Drips from sample tubes end up on the floor of a small bay in our cell sorter. We want a loose tray there that the user soaks dry and lifts out.

Heights count from the steel floor pan, depths from the rear edge of a plastic ledge in front of the bay. The back wall is 100 mm behind that edge. The side walls are 136 mm apart and start 30 mm up. The ledge's underside is 27 mm above the pan and its top 30 mm, so the tray goes up and then forward over it, on edge between the raised sample lift's two rods, which stand 52 mm apart. Below the ledge, the pan is clear for 45 mm in front of its rear edge. Drips off the ledge's rear edge should land in the tray.

It should hold at least 150 ml, enough for a spilled tube and some rinsing. Contents are saline, with splashes of diluted bleach and 70% ethanol. No sharp inner corners, please: it is wiped by hand. 200 a year; a costly mould is out of the question.

An open, shallow shape at 200 a year suits thermoforming over a simple raised tool. I use 3 mm ABS sheet, which draws down to about 2.1 mm and stands short contact with the cleaners.

The foot is 124 x 92 mm and the tray 24 mm high. The walls lean out by 4° so that it leaves the tool, and the rim grows to about 127 x 95 mm. It holds some 230 ml to the brim.

At 24 mm the rim passes 3 mm under the ledge. It reaches nearly 9 mm in front of the ledge's rear edge. With nearly 3 mm there, its own thickness would take all but 0.4 mm of that, so a drop some 4 mm wide would land on the rim and could run down outside. As it stands, its inside starts over 6 mm in front of the edge and drips from there fall in, as long as the tray is pushed forward. Upright corners have 12 mm radii and the foot's edge 6 mm, which help the sheet to draw evenly and a cloth to reach everywhere.

Placed so, the rim ends about 13 mm from the back wall. Nothing stops the tray there, so the user leaves a finger's breadth behind it. The user pushes the tray back 9 mm to clear the ledge, then lifts it and draws it out on edge between the rods. Water running down the wall itself is not caught.

The part in build123d (millimetres):

```python
"""Drip tray, drawn in its place in the sorter: the floor pan's top is z = 28, the ledge's rear edge is y = 230, and y runs toward the back wall."""

from build123d import *

WIDTH = 1220
DEPTH = 710
FOOT_H = 25
BASE_T = 3
DECK = FOOT_H + BASE_T
TRAY, TRAY_H, TRAY_T = (976, 1100, 223, 315), 24, 2.1  # drawn from sheet of 3; its inside starts 6 in front of the ledge's rear edge
SUB = Mode.SUBTRACT


def block(x0, x1, y0, y1, z0, z1, r=0, axis=Axis.Z, mode=Mode.ADD):
    solid = Solid.make_box(x1 - x0, y1 - y0, z1 - z0, Plane((x0, y0, z0)))
    add(solid.fillet(r, solid.edges().filter_by(axis)) if r else solid, mode=mode)


def outline(*corners):
    """A face from corners (u, v) or (u, v, radius)."""
    with BuildSketch() as sketch:
        Polygon(*[c[:2] for c in corners], align=None)
        for u, v, r in (c for c in corners if len(c) == 3):
            fillet(sketch.vertices().sort_by_distance((u, v, 0))[0], r)
    return sketch.face()


def rounded(u0, u1, v0, v1, r):
    return outline((u0, v0, r), (u1, v0, r), (u1, v1, r), (u0, v1, r))


def level(z):
    return Plane.XY.offset(z)


def tray_form(w):
    x0, x1, y0, y1 = TRAY
    with BuildPart() as form:
        extrude(level(DECK + w) * rounded(x0 + w, x1 - w, y0 + w, y1 - w, 12 - w), TRAY_H + 8, dir=(0, 0, 1), taper=-4)
        fillet(form.faces().sort_by(Axis.Z)[0].edges(), 6 - w)
    return form.part


with BuildPart() as tray:
    add(tray_form(0))
    block(0, WIDTH, 0, DEPTH, DECK, DECK + TRAY_H, mode=Mode.INTERSECT)
    add(tray_form(TRAY_T), mode=SUB)

result = tray.part
```
